- The upper of two parallel links that raise a robot's towing gripper. It also carries the stop and resume buttons.
- Datum: front pivot axis; lengths run along the link.
- Pivots: cross bosses of 30 mm diameter at 0 and 470, between fork cheeks 104 apart.
- Buttons: two 22 mm operators at 55 and 103, pressed from above, for panels of 1 to 5 mm. Their contacts are 38 wide; together they span 40 to 118 and hang 47 below the panel.
- A cover below the contacts has M4 screws at 24.5 and 137.5.
- Lift actuator: its eye lies 30 below the link's axis at 432, on a foot 62 wide and 44 long. It pushes with 3 kN, nearly along the link.
- A snagged cart pulls 256 N sideways, 728 from the front pivot; two links share it.
- 300 a year.

A snagged cart bends the link sideways, so it is wide and flat: 70 × 20 × 2 mm S235 tube. Its share, 256 N × 728 mm / 2 = 93 N m, gives 17 MPa over 5,400 mm³. The tube is sawn, and its ends are coped to the 30 mm bosses for welding.

The 2 mm top wall serves as the buttons' panel. Each 22.5 mm hole has a notch that stops its button from turning. Contacts and nuts cannot be reached through a closed tube, so the bottom wall has a 44 × 82 mm window, from 38 to 120. An M4 thread beyond each end of it holds the cover.

The actuator's offset eye bends the tube most near its foot: about 60 N m over 2,400 mm³, or 25 MPa. The 62 mm foot reaches almost to the side walls, so the thin bottom wall is not pushed in. At the window the moment has fallen to under a third.

The model, in build123d:

```python
"""Upper link."""

from build123d import *

OPERATOR_HOLE, OPERATOR_NOTCH = 22.5, (3.2, 13)  # for a 22 mm operator to IEC 60947-5-1: the notch's width, and its end from the centre
LINK_L = 470
LINK = (70, 20, 2, 3)
BIG_BOSS = 30
BUTTONS, BUTTON_WINDOW, BUTTON_WINDOW_R = (55, 103), (44, 82), 8
BUTTON_COVER_Y = (34, 128)
COVER_EAR = 15


def across(x):
    """The sketch plane at x, with y to the right and z up."""
    return Plane.YZ.offset(x)


def facing(y):
    """The sketch plane at y, with x to the right and z up; it extrudes toward the front."""
    return Plane.XZ.offset(-y)


def level(z):
    return Plane.XY.offset(z)


def tube_section(width, height, wall, radius):
    with BuildSketch(mode=Mode.PRIVATE) as section:
        RectangleRounded(width, height, radius)
        RectangleRounded(width - 2 * wall, height - 2 * wall, radius - wall, mode=Mode.SUBTRACT)
    return section.sketch


def discs(diameter, points):
    with BuildSketch(mode=Mode.PRIVATE) as circles:
        with Locations(*points):
            Circle(diameter / 2)
    return circles.sketch


def windows(places, radius=4):
    with BuildSketch(mode=Mode.PRIVATE) as shapes:
        for u, v, width, height in places:
            with Locations((u, v)):
                RectangleRounded(width, height, radius)
    return shapes.sketch


def operator_holes(points):
    """Holes for 22 mm operators, each with the notch that keeps it from turning."""
    with BuildSketch(mode=Mode.PRIVATE) as shapes:
        with Locations(*points):
            Circle(OPERATOR_HOLE / 2)
            Rectangle(*OPERATOR_NOTCH, align=(Align.CENTER, Align.MIN))
    return shapes.sketch


def prism(plane, sketch, depth, both=False):
    """A sketch laid on a plane and extruded, to add to a piece or to cut from it."""
    with BuildPart(mode=Mode.PRIVATE) as solid:
        with BuildSketch(plane):
            add(sketch)
        extrude(amount=depth, both=both)
    return solid.part


def holes(plane, diameter, points, depth, both=False):
    return prism(plane, discs(diameter, points), depth, both)


CUT = dict(mode=Mode.SUBTRACT)


def link_tube():
    with BuildPart(mode=Mode.PRIVATE) as tube:
        with BuildSketch(facing(LINK_L)):
            add(tube_section(*LINK))
        extrude(amount=LINK_L)
        add(holes(across(0), BIG_BOSS, [(0, 0), (LINK_L, 0)], LINK[0], True), **CUT)
    return tube.part


COVER_SCREWS = [(0, y + s * (COVER_EAR / 2 + 2)) for y, s in zip(BUTTON_COVER_Y, (-1, 1))]


def button_window():
    return windows([(0, sum(BUTTONS) / 2, *BUTTON_WINDOW)], BUTTON_WINDOW_R)


with BuildPart() as link:
    add(link_tube())
    add(prism(level(0), operator_holes([(0, y) for y in BUTTONS]), LINK[1]), **CUT)
    add(prism(level(0), button_window(), -LINK[1]), **CUT)
    add(holes(level(0), 4, COVER_SCREWS, -LINK[1]), **CUT)

result = link.part
```
